A tiny gearmotor stands on top of a knee damper and turns a valve core below it; this part carries the motor and keeps the core in. Measure from the core's axis on the damper's flat top. Two M2.5 threads lie 10.5 mm to either side. The motor is 10 × 12 mm, its longer side along the line of the threads, and has a 4 mm boss 0.7 mm high and two M1.6 threads 4.5 mm from its axis on that line. Its shaft is 10 mm long and 2.5 mm thick across its flat. The core is 8 mm across, in a bore that opens to 8.5 mm; it ends 0.1 mm below the damper's top, turns through 90 degrees and has a slot 7.4 mm deep, 0.01 mm wider than the shaft is thick. On one side, square to that line, the damper's tube begins 5.9 mm from the axis. Oil lifts the core with up to 70 N; the motor's peak torque is 0.1 N m. 400 a year.

The shaft sets the thickness. Oil holds the core up against the plate, so under 2.6 mm the shaft would bottom in the core's slot; 3 mm leaves it 0.4 mm and still drives over most of its length.

The motor can only be screwed on from below, where the plate must lie flat on the damper. So the M1.6 heads sink into 1.8 mm deep counterbores, which leave 1.2 mm of metal under them. A 4.1 mm hole centres the motor by its boss, and the rest of the plate covers the core's bore and takes the 70 N.

In outline it is 10 × 27 mm with 2 mm corners: as narrow as the motor, 0.9 mm clear of the tube, and long enough for the two M2.5 screws outside the motor. It is milled from 7075, drilled in the same holding so that the motor sits true to the M2.5 screws' holes, then faced and anodised. That alone doesn't line up motor and core: the 2.7 mm holes let the plate shift by 0.1 mm and the boss adds 0.05 mm, but the slot has only 0.01 mm of play. So before the damper is filled, the motor turns the core to and fro through its 90 degrees with the M2.5 screws just short of tight, and they are tightened once it turns freely.

CAD program (FreeCAD, mm):

```python
"""Motor plate."""

import FreeCAD as App
import Part
from FreeCAD import Vector

SIDES = (-1, 1)

PLATE_THICK, PLATE_WIDTH, PLATE_LENGTH, PLATE_SCREW_Y, MOTOR_SCREW_Y = 3, 10, 27, 10.5, 4.5
CORNER_RADIUS = 2

# at, d, depth
MOTOR_PLATE_HOLES = [(Vector(0, 0, 0), 4.1, 4)]
for s in SIDES:
    MOTOR_PLATE_HOLES += [
        (Vector(0, s * PLATE_SCREW_Y, 0), 2.7, 4),
        (Vector(0, s * MOTOR_SCREW_Y, 0), 3.3, 1.8),
        (Vector(0, s * MOTOR_SCREW_Y, 1.8), 1.8, 2),
    ]


def drill(piece, holes):
    for at, d, depth in holes:
        piece = piece.cut(Part.makeCylinder(d / 2, depth, at))
    return piece


holes = MOTOR_PLATE_HOLES

piece = Part.makeBox(PLATE_WIDTH, PLATE_LENGTH, PLATE_THICK, Vector(-PLATE_WIDTH / 2, -PLATE_LENGTH / 2, 0))
corners = [e for e in piece.Edges if e.BoundBox.ZLength > PLATE_THICK / 2]
piece = piece.makeFillet(CORNER_RADIUS, corners)
piece = drill(piece, holes)

result = piece.removeSplitter()
Part.show(result)
```
